- Takes up play and wear between a lead screw and the main nut of a susceptor lift. A spring pushes this part away from the main nut along the screw.
- Datum: the main nut's upper end face, 14 mm in diameter, z up. A slot 4.1 mm wide and 3 mm deep crosses it, to stop this part turning.
- Spring: 18 mm outside, 14.4 mm inside, standing at z -11.2 round the main nut. It gives the wanted 70 N at a length of 15.7 mm.
- Screw: 9.5 mm, 303 stainless, greased, single start, 3.175 mm lead, 29° groove 1.3 mm deep and 1.95 mm wide at the crest. The main nut's groove, carried on upward, is centred 0.06 mm above the datum at the slot's +x end.
- Both nuts go in together from below, through a 19 mm hole. At full stroke a shelf is 9 mm above the datum, and the screw's thread ends 4 mm above it.
- One per lift, 300 a year; cleanroom air up to 60 °C.

This part has three jobs: follow the thread, hold the spring and stay in step with the main nut. It is turned from PTFE-filled acetal, which runs on stainless without shedding metal, and its tongues are milled.

The spring's length fixes the collar: 15.7 - 11.2 puts its underside 4.5 mm above the main nut. The collar is 18 mm across, so it covers the whole coil and still passes the 19 mm hole. The 14 mm body below it centres the spring.

A 4 mm wide bar across the lower end, split by the bore, makes two tongues. They stand 2.5 mm deep in the slot, 0.5 mm off its floor, and stay engaged as wear lets the nuts move apart.

The part is 9 mm long and ends 2.5 mm below the shelf at full stroke. Its full turns of thread start above the tongues, 0.5 mm above the datum, and the screw's thread ends at 4 mm there. That leaves 3.5 / 3.175 = 1.1 turns at some 30 mm² each, so the spring loads them with 70 / 33 = 2.1 MPa. From 1 mm lower down, about 1.4 turns bear, at 1.7 MPa.

The part in build123d (millimetres):

```python
"""Preload nut. Here z = 0 is the lower end of the tongues, 2.5 mm below the main nut's upper end face."""

from math import radians, tan
from build123d import *

PX = (1, 0, 0)
PY = (0, 1, 0)
PZ = (0, 0, 1)
NZ = (0, 0, -1)
LEAD = 3.175
FLANK = 14.5
SCREW_END = 53
NUT_D = 14
NUT_L = 16
NUT_FLANGE = 4.8
PRELOAD_L, PRELOAD_COLLAR, PRELOAD_GAP, TONGUE_W, TONGUE_H = 9, 2, 0.5, 4, 3
NUT_SPRING_D = 18
ARM_Z = (97.3, 106)
ON_FLOOR = (Align.CENTER, Align.CENTER, Align.MIN)


def at(point, way=PZ, turn=0):
    """A place at the point, with its z axis along the way."""
    return Plane(point, x_dir=PY if way[0] else PX, z_dir=way).location * Rot(0, 0, turn)


def block(xs, ys, zs, mode=Mode.ADD):
    with Locations((sum(xs) / 2, sum(ys) / 2, sum(zs) / 2)):
        Box(*(abs(b - a) for a, b in (xs, ys, zs)), mode=mode)


def bore(mouths, way, d, depth, mode=Mode.SUBTRACT):
    with Locations(*[at(mouth, way) for mouth in mouths]):
        Cylinder(d / 2, depth, align=ON_FLOOR, mode=mode)


def turned(outline):
    """A round piece from its (radius, z) outline."""
    with BuildPart() as piece:
        with BuildSketch(Plane.XZ):
            Polygon(*outline, align=None)
        revolve(axis=Axis.Z)
    return piece.part


def thread_turn(radius, z, width, depth):
    """One turn of a 29 degree groove, as wide as given at the radius, and so deep toward the axis (outward, if negative)."""
    out = 0.2 if depth > 0 else -0.2
    mouth, root = width / 2 + 0.2 * tan(radians(FLANK)), width / 2 - abs(depth) * tan(radians(FLANK))
    with BuildPart() as groove:
        with BuildSketch(Plane.XZ):
            Polygon((radius + out, z - mouth), (radius + out, z + mouth), (radius - depth, z + root), (radius - depth, z - root), align=None)
        sweep(path=Helix(LEAD, LEAD, radius, center=(0, 0, z)), is_frenet=True)
    return groove.part


NUT_Z = ARM_Z[0] - NUT_FLANGE
NUT_BORE, NUT_DEPTH, NUT_MOUTH = 7.2, 1.3, 10.2
NUT_GROOVE_W = 1.9  # at the bore: 0.08 of play, which the spring takes up
PRELOAD_Z = NUT_Z + NUT_L + PRELOAD_GAP - TONGUE_H
NUT_PHASE, PRELOAD_PHASE = ((SCREW_END + LEAD / 2 - z) % LEAD for z in (NUT_Z, PRELOAD_Z))
PRELOAD_NUT = [(0, 0), (NUT_D / 2, 0), (NUT_D / 2, PRELOAD_L - PRELOAD_COLLAR), (NUT_SPRING_D / 2, PRELOAD_L - PRELOAD_COLLAR), (NUT_SPRING_D / 2, PRELOAD_L), (0, PRELOAD_L)]


def threaded(blank, length, phase):
    groove = thread_turn(NUT_BORE / 2, phase - 2 * LEAD, NUT_GROOVE_W, -NUT_DEPTH)
    with BuildPart() as nut:
        add(blank)
        bore([(0, 0, 0)], PZ, NUT_BORE, length)
        for i in range(round(length / LEAD) + 3):
            add(Pos(0, 0, i * LEAD) * groove, mode=Mode.SUBTRACT)
        with Locations(at((0, 0, 0), PZ), at((0, 0, length), NZ)):
            Cone(NUT_MOUTH / 2, 0, NUT_MOUTH / 2, align=ON_FLOOR, mode=Mode.SUBTRACT)
    return nut.part


with BuildPart() as nut:
    add(turned(PRELOAD_NUT))
    for side in (-1, 1):
        block((-NUT_D, NUT_D), (side * TONGUE_W / 2, side * NUT_D), (0, TONGUE_H), Mode.SUBTRACT)

result = threaded(nut.part, PRELOAD_L, PRELOAD_PHASE)
```
